A swivel caster hangs under the tail of a robot's suspension arm. This piece joins the two. Datum: the caster's swivel axis.
- Caster: top plate 140 mm along the robot by 175 mm across, four M12 bolts at 105 x 140 mm. Bolts can be put in only from below.
- Arm: a 20 mm structural steel plate on edge. Its lower edge runs along the robot, centred 40 mm outboard of the axis, over the full 140 mm.
- Load: up to 5.5 kN upward from the caster, at any swivel angle. Its wheels trail 40 mm behind the swivel axis.
- The caster is replaced in service, the arm is not.
- Quantity: 300 a year.

The bolts come from below with no room for nuts, so the pad itself must hold the threads. It is laser-cut from 15 mm S355 to the caster's own outline, 140 x 175 mm, and tapped M12 at the four corners. Fifteen millimetres gives 1.25 diameters of thread.

The arm stands off centre, so the inboard side of the pad is a cantilever. It is worst when the wheels trail inboard: the two far bolts then carry 5.5 x (70 + 40) / 140 = 4.3 kN, 100 mm from the arm's face. That is 430 N m, and a section of 140 x 15 mm sees 82 MPa. S355 welds readily to the arm along the whole 140 mm. The corners are rounded to 10 mm.

The model, in CadQuery:

```python
"""Caster pad."""

import cadquery as cq

SIDES = (1, -1)  # left, right; front, rear
CASTER_PLATE_T = 15
CASTER_TOP = (140, 175, 10)
CASTER_HOLES = [(i * 52.5, j * 70) for i in SIDES for j in SIDES]


result = (
    cq.Workplane("XY")
    .rect(*CASTER_TOP[:2])
    .extrude(CASTER_PLATE_T)
    .edges("|Z")
    .fillet(10)
    .faces(">Z")
    .workplane(origin=(0, 0, CASTER_PLATE_T))
    .pushPoints(CASTER_HOLES)
    .hole(12)
)
```
